Service access at the back of a laboratory analyzer, 450 a year. It closes an opening in the rear panel, carries the control board on its inside, and lets in the cooling air.

Measured from the opening's centre:
- Opening 148 wide, 106 high; M4 nuts in the panel at ±72 across and ±59 up and down.
- Board 140 x 100 mm, M3 fixings at ±65 and ±45. It must stand clear of the metal and come out with this part, on slack leads.
- An 80 mm fan further inside draws air through here and past the board.
- Free height on the panel: 67 mm down to the mains inlet, 72 mm up to a row of screw heads.
- The back of the unit is touched when cables are plugged in.
- The unit runs on 230 V. This part is earthed to the rear panel through its screws and their nuts.

Everything mates in one plane, so this stays a flat plate: 1.2 mm DC01 steel, laser-cut, tumbled to break its edges, and powder coated. The seats of its four screws and four standoffs are masked from the coat: the screw heads must bear on bare metal to earth the plate.

It measures 156 x 130 mm. The 12 mm lap above and below takes the four screws, each 6 mm from the edge, and stays within the 67 mm down to the inlet. At the sides, where there are no screws, 4 mm of lap is enough.

Four 4.2 mm holes hold clinched M3 standoffs, so the board is fixed from inside and none of its screws shows outside. Air enters through 24 slots of 40 x 3 mm in three columns, about 28 cm² in all. They face the middle of the board, so the air spreads across it and leaves round its edges. Webs of 5 to 6 mm keep the plate stiff between slots.

The part in CadQuery (millimetres):

```python
"""Hatch. The control board rides on its inside. The fan draws its air through the slots and round the board.
Drawn at its place in the analyzer: the opening's centre is at x = 20, z = 149, and y points out of the back."""

import cadquery as cq

SKIN = 1.2
CLEAR = {3: 3.4, 4: 4.5, 5: 5.5, 6: 6.6}  # clearance holes to ISO 273
CLINCH = {3: 4.2, 4: 5.4, 5: 6.4, 6: 8.7}  # holes for self-clinching standoffs and nuts
BOARD_EDGE = 5
DEPTH = 618
REAR = DEPTH - SKIN  # outer face of the rear panel
CONTROL_SIZE = (140, 100)
HATCH, HATCH_OPENING, HATCH_LAP, HATCH_SCREW = (20, 149), (148, 106), (4, 12), (72, 59)  # it carries the control board, and the fan comes out through its opening

hatch = (
    cq.Workplane("XZ", origin=(HATCH[0], REAR, HATCH[1]))
    .rect(*(side + 2 * lap for side, lap in zip(HATCH_OPENING, HATCH_LAP)))
    .extrude(-SKIN)
    .edges("|Y")
    .fillet(6)
    .rarray(2 * HATCH_SCREW[0], 2 * HATCH_SCREW[1], 2, 2)
    .hole(CLEAR[4])
    .rarray(*(side - 2 * BOARD_EDGE for side in CONTROL_SIZE), 2, 2)
    .hole(CLINCH[3])
    .rarray(46, 8, 3, 8)
    .slot2D(40, 3)
    .cutBlind(-SKIN)
)

result = hatch
```
